Design the rear half of a tilting camera head for a small drone. The head turns 90 degrees, from level to lens straight down. All sizes are from the tilt axis at mid-width, head level.

The front half ends on the axis plane with an outline 15.2 x 11.4 mm, corners 3 mm. It has sockets 1.3 mm wide and 2.8 deep, 5.9 mm to each side, and half of each 3 mm trunnion, out to 10 mm. The trunnions must be full rounds when closed.

The lens module's square body, 8.5 mm, ends 1.2 mm behind the axis and has to be held against the front half. Its ribbon, 6.5 mm wide and 0.3 thick, leaves rearward 0.8 mm above the axis and flexes with every tilt.

Behind the head a fixed wall starts at 5.66 mm and tops out 3.4 mm below the axis. This half mustn't touch it as the head turns. Light must stay out. We build 100,000 a year.

The wall behind the head settles the shape. A square back would swing its lower corner on an 8 mm radius and strike the wall on the way down. I round the back about the tilt axis to 5.7 mm, so at the wall's top it reaches only 4.6 mm back and clears at every angle.

It is a black ABS shell with 1 mm walls, injection moulded and parted on the axis plane. Half of each trunnion is moulded on and completes the round with the front.

Two 1.2 mm pegs, 2.3 mm long with bevelled tips, locate the halves for gluing. Two ribs end 0.03 mm behind the lens module's body, which keeps it against its rests without bending it.

The ribbon leaves by a slot 7.1 mm wide and 2.2 mm high. The spare height lets it lean as the head tilts.

By itself the slot would let light in: 1.9 mm of its height stays open round the ribbon. So before the halves are glued, two strips of soft black self-adhesive foam, 2 mm high and 4 thick, are stuck to the back of the lens module: one 8 mm wide against the ribbon's upper face, above the ribs, and one 7.2 mm wide against its lower face, between the ribs. The 3.5 mm between the module and the back wall squeezes them, and they cover the slot 1 mm past its upper and lower edges. They give way as the ribbon leans. They also push the halves apart a little, so the head is held shut while the glue sets.

The part in CadQuery (millimetres):

```python
"""Camera back."""

import math
import cadquery as cq

WALL = 1  # ABS walls and ribs
DRAFT = 0.7  # degrees
CAMERA_W = 15.2
CAMERA_H = 11.4
CAMERA_R = 3
TRUNNION = 3
TRUNNION_END = 10
PEG_AT = 5.9
PEG_D = 1.2
PEG_BOSS = 3
LENS_HOLDER_Y = (-2.4, 1.2)
RIBBON_WAYS = 12
RIBBON_PITCH = 0.5
RIBBON_W = (RIBBON_WAYS + 1) * RIBBON_PITCH
RIBBON_LEVEL = 0.8


def tan(degrees):
    return math.tan(math.radians(degrees))


FACING = cq.Plane((0, 0, 0), (-1, 0, 0), (0, 1, 0))  # front views: (-x, z), run along y


def half_trunnions():
    start = CAMERA_W / 2 - 0.5
    pins = (
        cq.Workplane("YZ", origin=(start, 0, 0))
        .circle(TRUNNION / 2)
        .extrude(TRUNNION_END - start)
        .edges(">X")
        .chamfer(0.3)
        .mirror("YZ", union=True)
    )
    half = cq.Workplane("XY").box(3 * TRUNNION_END, TRUNNION, 2 * TRUNNION, centered=(True, False, True))
    return pins.intersect(half)


def camera_barrel(wall=0):
    rim = (
        cq.Sketch()
        .rect(CAMERA_W - 2 * wall, CAMERA_H - 2 * wall)
        .vertices()
        .fillet(CAMERA_R - wall)
    )
    barrel = cq.Workplane(FACING).placeSketch(rim).extrude(CAMERA_H, taper=DRAFT)
    end = CAMERA_H / 2 - wall
    side = (
        cq.Workplane("YZ")
        .polyline([(-0.3, -end - 0.01), (end, -end + 0.05), (end, end - 0.05), (-0.3, end + 0.01)])
        .close()
        .extrude(10, both=True)
        .edges("|X")
        .edges(">Y")
        .fillet(end - 0.1)
    )
    return barrel.intersect(side)


back = camera_barrel().cut(camera_barrel(WALL))

# Pegs, ribs behind the lens holder and the ribbon's slot, which two foam strips behind the lens holder close to light
boss_r = (PEG_BOSS - 0.4) / 2
boss_end = CAMERA_H / 2 - 0.6
peg = (
    cq.Workplane("XY")
    .polyline([
        (0, -2.3),
        (PEG_D / 2 - 0.3 * tan(35), -2.3),
        (PEG_D / 2, -2),
        (PEG_D / 2, 0),
        (boss_r, 0),
        (boss_r + boss_end * tan(DRAFT), boss_end),
        (0, boss_end),
    ])
    .close()
    .revolve(360, (0, 0, 0), (0, 1, 0))
)
back = back.union(peg.translate((PEG_AT, 0, 0))).union(peg.translate((-PEG_AT, 0, 0)))

rib_start = LENS_HOLDER_Y[1] + 0.03
rib_length = CAMERA_H / 2 - 0.5 - rib_start
rib_growth = 2 * rib_length * tan(DRAFT)
ribs = (
    cq.Workplane(FACING)
    .workplane(offset=rib_start)
    .center((3.65 + 4.6) / 2, 0)
    .rect(4.6 - 3.65, 2)
    .workplane(offset=rib_length)
    .rect(4.6 - 3.65 + rib_growth, 2 + rib_growth)
    .loft(ruled=True)
    .mirror("YZ", union=True)
)
back = back.union(ribs)

slot = (
    cq.Workplane("XY")
    .box(RIBBON_W + 0.6, CAMERA_H - 2, 2.2, centered=(True, False, True))
    .translate((0, 2, RIBBON_LEVEL))
)
back = back.cut(slot).union(half_trunnions())

result = back
```
